Thin leads pass through the hollow joints of a camera gimbal and twist as it pans and tilts. At each joint an aluminium link with an 11 mm hole in a 3 mm floor is screwed against a shaft end, which has a recess 11 mm wide and 2.7 deep and then a 9 mm bore; this part has to centre the one on the other and shield the leads from the hole's edge, while their plugs still pass. It is fitted from the link's side and must stay in the link when the joint is opened, the screws carry all torque, and four joints an aircraft make 1,200 a year.

One small ring can be both dowel and cable guard. I turn it from acetal, which is slippery and kind to the leads' insulation, and holds a fit well enough for centring.

It has two diameters. Over the link's floor it is 11.08 mm, 0.08 tight in the hole, so it stays there. The front part is 10.97 mm and slips into the shaft's recess with 0.03 mm of play, so the joint opens without a puller.

The length is 5.5 mm: 3 in the floor and 2.5 in the recess. That leaves 0.2 mm at the bottom, so link and shaft meet face to face.

The bore is 9 mm, flush with the shaft's, and no plug catches on a step. At the link's side, where the leads turn away, it opens to 10.2 mm. The wall is about 1 mm. A 0.3 mm chamfer on the front end finds the recess.

The part in build123d (millimetres):

```python
"""Wire bush."""

from build123d import *

GIM_BORE = 9
WIRE_BUSH = (11, 5.5)
BUSH_TIGHT = 0.08
BUSH_PLAY = 0.03
YOKE_FLOOR = 3


def half_section(points):
    """The half section of a round piece, from (diameter, z) points."""
    return Face(Wire.make_polygon([(d / 2, 0, z) for d, z in points]))


def turned(outside, inside=None):
    """The half section between two profiles that run the same way."""
    return half_section(outside + (inside or [(0, outside[0][1]), (0, outside[-1][1])])[::-1])


WIRE_HOLE = WIRE_BUSH[0]
BUSH_PILOT, BUSH_GRIP = WIRE_HOLE - BUSH_PLAY, WIRE_HOLE + BUSH_TIGHT
BUSH_OUTSIDE = [(BUSH_PILOT - 0.6, -WIRE_BUSH[1]), (BUSH_PILOT, 0.3 - WIRE_BUSH[1]), (BUSH_PILOT, -YOKE_FLOOR), (BUSH_GRIP, 0.3 - YOKE_FLOOR), (BUSH_GRIP, 0)]
BUSH_INSIDE = [(GIM_BORE, -WIRE_BUSH[1]), (GIM_BORE, -0.6), (GIM_BORE + 1.2, 0)]

with BuildPart() as bush:
    revolve(turned(BUSH_OUTSIDE, BUSH_INSIDE), Axis.Z)

result = bush.part
```
